Behind a plug-in switch box, a bronze earth spring stands open to knocks from above. Design the cover that bridges the space from the box to the busway.

Measure from the box's back face (y = 0), top face (z = 0) and centreline. The cover fastens to an upright steel face at y = 21, which blends into a 3 mm radius below z = 3. Two M6 screws pass through at x = ±76, z = 15. The earth spring reaches up to z = 22 and runs back along both sides of the busway housing. Between the box and the housing, its legs' outer faces are at x = ±97. That housing is 190 mm wide and its face is at y = 71. Expect 200 N of hand load on the cover's outer edge during lifting. The air is dry. Build rate: 1,000 a year.

The cover is an upright leg for the screws and a lip over the spring, so one bend makes it. I choose 2 mm DC01, laser cut, folded and zinc plated, 190 mm wide to match the housing. That is too narrow: the spring's legs stand at x = 95 to 97, just outside the cover, and stay open to knocks. Before it is made, the cover must be widened to 204 mm, which takes it 5 mm past each leg.

The leg starts at z = 3, above the radius on the face behind it. The lip's underside is at z = 25, 3 mm clear of the spring. The lip reaches y = 71 at its two ends. Over the middle 124 mm it is cut back by 4 mm to clear the housing's face. The two ends have no gap to that face, so a lip folded 0.5 mm too long would hold the box off the busway. Before it is made, the whole edge must be cut back to y = 67.

A 200 N load at the edge acts 51 mm from the leg's middle, which makes 10,200 Nmm. At the screw row, less two 6.6 mm holes, the leg has 177 x 2² / 6 = 118 mm³. That gives 86 MPa if the whole leg shares the load. A hand at one end loads mainly one screw and half the leg, which has 88 x 2² / 6 = 59 mm³, and that gives 173 MPa. DC01 is sure to carry only 140 MPa, so the cover can take a set. It must be made of 2 mm S355MC instead, which carries 355 MPa. The leg's lower edge also has two notches, 30 mm wide and 4 mm high. The model below doesn't have the changes yet: it is still 190 mm wide, its lip still reaches y = 71 at the two ends, and it names no steel.

CAD program (FreeCAD, mm):

```python
"""Hanger channel: the cover over the earth spring. Here the box's back face is at y = 466 and its top face at z = 475."""

import math

import FreeCAD as App
import Part
from FreeCAD import Vector


def both(xs, ys):
    """A pattern that is mirrored about x = 0."""
    return [(s * x, y) for s in (1, -1) for x in xs for y in ys]


T = 2
BACK = 466
TOP = 475
CLEAR = 6.6
HANGER_W, HANGER_T, HANGER_Y, CHANNEL_TOP = 190, 3, 484, 502
CHANNEL_SCREWS = both([76], [490])
BUS_FACE = 537


def bent(y, z, y_end, z_end, start, end, t=T, r=T):
    """Sheet with one bend, from start to end along x; y and z are its outer faces."""
    cy, cz = y + t + r, z - t - r  # centre of the bend

    def at(py, pz):
        return Vector(start, py, pz)

    def on_bend(radius):
        return at(cy - radius * math.sqrt(0.5), cz + radius * math.sqrt(0.5))

    section = Part.Wire([
        Part.LineSegment(at(y, z_end), at(y, cz)).toShape(),
        Part.Arc(at(y, cz), on_bend(r + t), at(cy, z)).toShape(),
        Part.LineSegment(at(cy, z), at(y_end, z)).toShape(),
        Part.LineSegment(at(y_end, z), at(y_end, z - t)).toShape(),
        Part.LineSegment(at(y_end, z - t), at(cy, z - t)).toShape(),
        Part.Arc(at(cy, z - t), on_bend(r), at(y + t, cz)).toShape(),
        Part.LineSegment(at(y + t, cz), at(y + t, z_end)).toShape(),
        Part.LineSegment(at(y + t, z_end), at(y, z_end)).toShape(),
    ])
    return Part.Face(section).extrude(Vector(end - start, 0, 0))


def holes(points, d, depth=1200):
    """Holes along y that reach depth / 2 to each side of the XZ plane."""
    return [Part.makeCylinder(d / 2, depth, Vector(x, -depth / 2, z), Vector(0, 1, 0)) for x, z in points]


def block(xs, ys, zs):
    return Part.makeBox(*[abs(b - a) for a, b in (xs, ys, zs)], Vector(min(xs), min(ys), min(zs)))


y, z = HANGER_Y + HANGER_T - T, CHANNEL_TOP
p = bent(y, z, BUS_FACE, TOP + HANGER_T, -HANGER_W / 2, HANGER_W / 2)
cuts = [block((s * 27, s * 57), (BACK, BUS_FACE), (TOP, TOP + 7)) for s in (-1, 1)]
cuts.append(block((-62, 62), (BUS_FACE - 4, BUS_FACE), (TOP, CHANNEL_TOP)))  # clears the housing's face
cuts += holes(CHANNEL_SCREWS, CLEAR)

result = p.cut(cuts).removeSplitter()
Part.show(result)
```
